This shell joins a prosthetic hand to the rear forearm and houses battery cradle and switch. Datum: wrist axis; x forward from the wrist joint, y to the little finger, z up; mm.
- Wrist plate: 40 dia skirt, x −15.5 to −3; radial M3 inserts at x −10.5, at 200, 280 and 360° from y toward z.
- Rear shell: meets at x −134, outline about 60 x 51; 2.9 screws from behind at (y, z) (±7, −7.2), (−24.5, 8), (24.5, 15).
- Cradle, 42.6 wide: base at z −4, 2 mm screws at x −127 and −108.
- Switch slider, thumb side: x −89 to −53.6, z −3 to 19; stem 8.7 x 6 centred at x −74.4, z 6.1; moves 4 forward.
- Battery cover, leaning 12° thumbward: seam from z 18.5 at x −133 to 27 at −104, on the finger side from about 27 to 29, nose to −69.
- 3 mm cable leaves at (−25, −15.5, −16), forward and down, in a barbed grommet for a 6 mm hole in a 4 mm wall.
- 20 N upward at x 211.
- 50 a year.

The shell is weakest near x −120, where the battery opening leaves a trough with a 2.5 mm wall and a modulus near 1,250 mm³. The push gives 20 x 331 = 6,620 N mm there, so the stress is about 5 MPa and ABS is ample. Fifty a year don't pay for a mould of this size, so it is filament-printed on its side, with layers along the arm.

The front is thickened to a 40.2 mm bore for the plate's skirt, with three countersunk holes. At the split, a 10 mm flange takes the screws, which bite 11 mm. A spigot 3 mm long, 1.3 mm inside the skin, centres the rear shell. Its U shape also sets the angle. Flange and spigot stay open over 43.2 mm for the cradle.

A rail under the cradle takes its two screws. The slider runs in a recess whose wall is backed from inside, with a slot for stem and travel. A boss at the underside holds the cable's grommet and points it forward, under an open hood.

The part in build123d (millimetres):

```python
"""Forearm front."""

import math
from bisect import bisect
from functools import cache
from itertools import accumulate
from build123d import *

CUT = Mode.SUBTRACT
HERE = Location()


def polar(radius, angle, centre=(0, 0)):
    return (centre[0] + radius * math.cos(math.radians(angle)), centre[1] + radius * math.sin(math.radians(angle)))


def aim(point, way):
    """The place of a screw, pin or spring whose own z points that way."""
    return Plane(origin=point, z_dir=way).location


PLAY = 0.3  # between faces that pass each other
RUN = 0.2  # on the diameter of the skirt's and the spigot's fits
LEAD_IN = 0.3
PILOT = 0.8  # of a tapping screw's diameter
FOREARM_ROWS = [(x, -w, w, z0, z1, n) for x, w, z0, z1, n in [
    (-230, 28, -20, 31, 2.2), (-214, 32, -20.5, 35, 2.2), (-195, 35, -20, 38, 2.2), (-168, 35, -16.5, 40, 2.2),
    (-140, 31, -13, 39, 2.3), (-117, 26.5, -12, 36, 2.3), (-96, 23.5, -13, 33.5, 2.3), (-70, 22, -16, 29.5, 2.2),
    (-48, 22, -20, 26.5, 2.1), (-27, 23, -22.5, 25, 2), (-3, 24, -24, 24, 2)]]
FOREARM_WALL = 2.5
FOREARM_SPLIT = -134
LID = Rot(12, 0, 0)  # the long cover leans toward the thumb side
LID_SEAM = [(-221, 42), (-216.5, 34), (-207, 21.5), (-201, 14), (-194, 9), (-186, 7), (-172, 7.5), (-155, 11.5), (-133, 18.5), (-104, 27)]
LID_NOSE = [(-104, -17), (-88, -10), (-75, -1), (-69, 7), (-74, 13.5), (-88, 16.5), (-104, 18.5)]
FAR_SIDE, FAR_SEAM = LID * Rot(45, 0, 0), [(-178, -23), (-155, -10), (-135, -1), (-104, 7.4)]  # on the finger side the seam runs higher
FLANGE_OPENING = (-21.6, 21.6, -4.5, 45, 4)
SPLIT_SPIGOT, SPLIT_LIP, SPLIT_GRIP = 3, 1.2, 5  # the front half's U-shaped spigot centres and clocks the rear half
SPLIT_FACE = FOREARM_SPLIT - SPLIT_SPIGOT
SPLIT_HOLES = [(-7, -7.2), (7, -7.2), (-24.5, 8), (24.5, 15)]
SPLIT_SCREWS = [aim((SPLIT_FACE - SPLIT_GRIP, y, z), (-1, 0, 0)) for y, z in SPLIT_HOLES]
SLIDER_WALL = [(-45, 20.5), (-60, -4.8)]  # the bevelled front of the recess
SLIDER_RECESS = [(-91.5, 1.8), [(-84.5, 10), (-71, 17.5)], (-55, 21), *SLIDER_WALL, (-88.5, -2.2)]
SLIDER_FLOOR, SLIDER_CENTRE, SWITCH_TRAVEL = 22.3, (2.5, 6.5), 4
HOOD_ROWS = [(-52, -15, -3, -12, -2, 2), (-39, -20, -1, -19.5, -4, 2), (-25, -23, 1, -25, -5, 2.2), (-8, -23, 2, -27.5, -5, 2.2)]
HOOD_MOUTH = [(-14, -4), (-26, -16.5, 2), (-18.5, -23), (-18.5, -30), (0, -30), (0, -4)]
CABLE_D, GROMMET_GRIP, CABLE_EXIT = 3, 4, aim((-25, -15.5, -16), (0.84, -0.14, -0.52))
CRADLE_FLOOR = -4
CRADLE_SCREWS = [Pos(x, 0, CRADLE_FLOOR + 1.2) for x in (-127, -108)]
BOARD_T = 1.6
POWER_BOARD = Pos(-95.5, 0, 1)
POWER_SWITCH_AT = (22, -8)
POWER_SWITCH = POWER_BOARD * Pos(*POWER_SWITCH_AT, BOARD_T)
LEVER_Z = 3.5
STEM = (-5.2, 3.5)
SKIRT_R, SKIRT_END, SKIRT_HEADS = 20, -15.5, 23  # the wrist plate's skirt in the forearm's mouth
PLATE_SCREWS = [aim((-10.5, *polar(SKIRT_HEADS, a)), (0, *polar(1, a))) for a in (200, 280, 360)]


def figure(points):
    """A closed outline of corners (x, y) or (x, y, radius); a list between two corners is a curve through its points."""
    with BuildSketch() as sketch:
        with BuildLine():
            last, through = points[0][:2], []
            for point in [*points[1:], points[0]]:
                if isinstance(point, list):
                    through = point
                    continue
                Spline(last, *through, point[:2]) if through else Line(last, point[:2])
                last, through = point[:2], []
        make_face()
        for x, y, radius in (p for p in points if isinstance(p, tuple) and len(p) == 3):
            fillet(sketch.vertices().sort_by_distance((x, y, 0))[0], radius)
    return sketch.sketch


def box(x0, x1, y0, y1, radius=0):
    corner = (radius,) if radius else ()
    return figure([(x0, y0, *corner), (x1, y0, *corner), (x1, y1, *corner), (x0, y1, *corner)])


def disc(radius, centre=(0, 0)):
    with BuildSketch() as sketch:
        with Locations(centre):
            Circle(radius)
    return sketch.sketch


def prism(sketch, plane, length, mode, edge):
    """Extrudes a sketch from a plane, with the rims of both ends rounded by edge."""
    solid = extrude(plane * sketch, amount=length, dir=plane.z_dir, mode=Mode.PRIVATE)
    if edge:
        rims = [e for face in solid.faces().filter_by(plane) for e in face.edges()]
        solid = solid.solid().fillet(edge, rims)
    return add(solid, mode=mode)


def side(sketch, y0, y1, mode=Mode.ADD, at=HERE, edge=0):
    """A side view (x, z), extruded from y0 to y1."""
    return prism(sketch, Plane(at * Plane.XZ.offset(-max(y0, y1)).location), abs(y1 - y0), mode, edge)


def plan(sketch, z0, z1, mode=Mode.ADD, at=HERE, edge=0):
    """A top view (x, y), extruded from z0 to z1."""
    return prism(sketch, Plane(at * Plane.XY.offset(z0).location), z1 - z0, mode, edge)


def cross(sketch, x0, x1, mode=Mode.ADD, at=HERE, edge=0):
    """An end view (y, z), extruded from x0 to x1."""
    return prism(sketch, Plane(at * Plane.YZ.offset(x0).location), x1 - x0, mode, edge)


def turned(profile, mode=Mode.ADD, at=HERE):
    """A profile (radius, z), revolved about z, at one place or at a list of them."""
    solid = revolve(Plane.XZ * figure(profile), Axis.Z, mode=Mode.PRIVATE)
    add([place * solid for place in (at if isinstance(at, list) else [at])], mode=mode)


def bore(at, d, z0, z1, drilled=False):
    """A hole along z, with a lead-in at z0; a drilled one ends in the drill's point."""
    r, way = d / 2, math.copysign(1, z1 - z0)
    turned([(0, z0), (r + LEAD_IN, z0), (r, z0 + way * LEAD_IN), (r, z1), (0, z1 + way * 0.3 * d * drilled)], CUT, at)


def countersinks(places, d, grip):
    """Clearance holes for ISO 10642 screws."""
    hole, head = d / 2 + 0.2, 1.12 * d
    turned([(0, -grip), (hole, -grip), (hole, hole - head), (head + 0.1, 0.1), (head + 0.1, 3), (0, 3)], CUT, places)


def pilots(places, d, grip, length):
    """Pilot holes for tapping screws that first pass through grip."""
    bore(places, round(PILOT * d, 1), -grip, -length - 0.8)


def ring(x, y0, y1, z0, z1, n):
    """The outline across X at x; n is 2 for an ellipse and more for a fuller section."""
    bend = lambda v: math.copysign(abs(v) ** (2 / n), v)
    turns = [k * math.pi / 400 for k in range(801)]
    fine = [Vector(x, (y0 + y1) / 2 + (y1 - y0) / 2 * bend(math.cos(t - 0.9)), (z0 + z1) / 2 + (z1 - z0) / 2 * bend(math.sin(t - 0.9))) for t in turns]
    run = [0, *accumulate((b - a).length for a, b in zip(fine, fine[1:]))]
    spots = [(bisect(run, s := run[-1] * k / 20) - 1, s) for k in range(20)]
    return closed([fine[i] + (fine[i + 1] - fine[i]) * ((s - run[i]) / (run[i + 1] - run[i])) for i, s in spots])


def closed(points):
    return Wire([Edge.make_spline(points, periodic=True, parameters=list(range(len(points) + 1)))])


def even(rows, count=20):
    """Rows at even steps, on curves that pass through the given ones and never overshoot them."""
    steps = [math.hypot(b[0] - a[0], max(abs(v - u) for u, v in zip(a[1:5], b[1:5]))) for a, b in zip(rows, rows[1:])]
    rates = [[(v - u) / h for u, v in zip(a, b)] for a, b, h in zip(rows, rows[1:], steps)]
    slopes = [rates[0], *([2 * p * q / (p + q) if p * q > 0 else 0 for p, q in zip(a, b)] for a, b in zip(rates, rates[1:])), rates[-1]]
    out = []
    for i in range(count):
        s, k = i * sum(steps) / (count - 1), 0
        while k < len(steps) - 1 and s > steps[k]:
            s, k = s - steps[k], k + 1
        t, h = s / steps[k], steps[k]
        out.append([(1 + 2 * t) * (1 - t) ** 2 * a + t * (1 - t) ** 2 * h * p + t * t * (3 - 2 * t) * b + t * t * (t - 1) * h * q
                    for a, b, p, q in zip(rows[k], rows[k + 1], slopes[k], slopes[k + 1])])
    return out


def body(rows, inset=0.0, dome=0.0):
    """A smooth solid along X through rows (x, y0, y1, z0, z1, n), inset under the skin; dome rounds the far end over that depth."""
    rows = [(x, y0 + inset, y1 - inset, z0 + inset, z1 - inset, n) for x, y0, y1, z0, z1, n in rows]
    if dome:
        x, y0, y1, z0, z1, n = rows.pop()
        y, z = (y0 + y1) / 2, (z0 + z1) / 2
        rows += [(x - dome * (1 - math.sqrt(1 - f * f)), y + (y0 - y) * f, y + (y1 - y) * f, z + (z0 - z) * f, z + (z1 - z) * f, n) for f in (1, 0.8, 0.6, 0.4, 0.2)]
    return Solid.make_loft([ring(*row) for row in even(rows)])


@cache
def forearm_skin(inset=0.0):
    return body(FOREARM_ROWS, inset)


@cache
def lid_zone(gap=0.0):
    """All that lies above the long cover's seam."""
    rear, *seam, step = [(x + gap / 2 * (x < -190), z + gap) for x, z in LID_SEAM]
    first, *nose, last = [(x - gap * (x > -80), y + math.copysign(gap, 6 - y)) for x, y in LID_NOSE]
    start, *far, end = [(x, z + gap) for x, z in FAR_SEAM]
    with BuildPart() as beak:
        plan(figure([(first[0] - 12, first[1]), (first[0] - 1, first[1]), nose, (last[0] - 1, last[1]), (last[0] - 12, last[1])]), 17, 60, at=LID)
        side(figure([(-81 + gap, 15), (-120 + gap, 34), (-122, 15)]), -30, 30, CUT, LID)  # ramp that leads the nose home
    with BuildPart() as zone:
        side(figure([rear, seam, (step[0] - gap, step[1]), (step[0] - gap, 60), (rear[0], 60)]), -50, 50, at=LID)
        side(figure([start, far, end, (end[0] + 5, end[1]), (end[0] + 5, -60), (start[0], -60)]), 10, 70, CUT, FAR_SIDE)
        add(beak.part)
    return zone.part


def split_flange(x0, x1):
    cross(box(-40, 40, -30, 44) - box(*FLANGE_OPENING), x0, x1, CUT)


def grommet_seat(at, d, length):
    """The hole for the grommet of a cable of that diameter, with room for its barb and a flared way out."""
    turned([(0, -9), (d, -9), (d + 0.8, -7.5), (d + 0.8, -GROMMET_GRIP), (d, -GROMMET_GRIP), (d, 0), (d + 1.2, 0), (d + 2, length), (0, length)], CUT, at)


def split_spigot(inset):
    """The forearm's outline at the split, that far under the skin."""
    rim = (forearm_skin() & Face.make_rect(200, 200, Plane.YZ.offset(FOREARM_SPLIT))).faces()[0].outer_wire()
    points = [rim.position_at(k / 24) for k in range(24)]
    centre = sum(points, Vector()) / len(points)
    points = [p + (centre - p).normalized() * inset for p in points]
    return Sketch() + Face(closed([Vector(p.Y, p.Z) for p in points]))


def slider_zone(outline):
    """All outside the recess floor within that outline; its walls stand square to the floor."""
    y, level = SLIDER_CENTRE
    with BuildPart() as zone:
        for share in (0.7, 1.4):
            with BuildSketch(Plane.XZ.offset(share * (SLIDER_FLOOR - 1) - y)):
                add(figure(spread(outline, level, share)))
        loft(ruled=True)
        cross(disc(SLIDER_FLOOR, SLIDER_CENTRE), -100, -40, CUT)
    return zone.part


def slider_bevel():
    top, bottom = (Vector(p) for p in SLIDER_WALL)
    with BuildPart() as bevel:
        for share in (0, 0.35, 0.65, 1):
            x, z, _ = top + (bottom - top) * share
            with BuildSketch(Plane(origin=(x, *SLIDER_CENTRE), x_dir=(1, 0, 0), z_dir=(0, SLIDER_CENTRE[1] - z, 1 - SLIDER_FLOOR))):
                add(figure([(-0.5, SLIDER_FLOOR + RUN), (3, SLIDER_FLOOR + 4), (-0.5, SLIDER_FLOOR + 4)]))
        loft()
    return bevel.part


def spread(points, level, share):
    return [spread(p, level, share) if isinstance(p, list) else (p[0], level + (p[1] - level) * share, *p[2:]) for p in points]


def wedge(radius, start, end, centre=(0, 0)):
    """A sector of a disc."""
    with BuildSketch() as sketch:
        with BuildLine():
            arc = CenterArc(centre, radius, start, end - start)
            Polyline(arc @ 1, centre, arc @ 0)
        make_face()
    return sketch.sketch


with BuildPart() as hood:
    add(body(HOOD_ROWS))
    side(figure(HOOD_MOUTH), -30, 5, CUT)
with BuildPart() as room:
    add(forearm_skin(FOREARM_WALL))
    split_flange(FOREARM_SPLIT - 1, FOREARM_SPLIT + 10)
    side(figure([(FOREARM_SPLIT, CRADLE_FLOOR), (-103, CRADLE_FLOOR), (-90, -17), (FOREARM_SPLIT, -17)]), -4, 4, CUT)  # cradle rail
    turned([(SKIRT_R + RUN / 2, 0), (SKIRT_R + RUN / 2, SKIRT_END - 1), (27, SKIRT_END - 12), (27, 0)], CUT, Rot(0, 90, 0))  # seat of the wrist plate
    for x0, x1, top in [(-94, -79, 153), (-79, -42, 130)]:  # backs the recess
        cross(wedge(32, top, 220, SLIDER_CENTRE) - (disc(SLIDER_FLOOR - 2, SLIDER_CENTRE) & box(-17, 10, -20, 30)), x0, x1, CUT)
    plan(disc(6.4), -7, 16, CUT, CABLE_EXIT)
with BuildPart() as part:
    add(forearm_skin())
    add(hood.part)
    add(room.part, mode=CUT)
    cross(disc(60), -240, FOREARM_SPLIT, CUT)
    cross(split_spigot(SPLIT_LIP + RUN / 2) - box(*FLANGE_OPENING), SPLIT_FACE, FOREARM_SPLIT)
    cross(disc(SKIRT_R + RUN / 2), SKIRT_END - 1, 0, CUT)
    add(lid_zone(), mode=CUT)
    add(slider_zone(SLIDER_RECESS), mode=CUT)
    add(slider_bevel(), mode=CUT)
    side(box(STEM[0] - PLAY, STEM[1] + SWITCH_TRAVEL + PLAY, LEVER_Z - 3 - PLAY, LEVER_Z + 3 + PLAY, 2.1), -15, -6, CUT, POWER_SWITCH)
    grommet_seat(CABLE_EXIT, CABLE_D, 18)
    pilots(SPLIT_SCREWS, 2.9, SPLIT_GRIP, 16)
    pilots(CRADLE_SCREWS, 2, 1.2, 6.5)
    countersinks(PLATE_SCREWS, 3, 5)

result = part.part
```
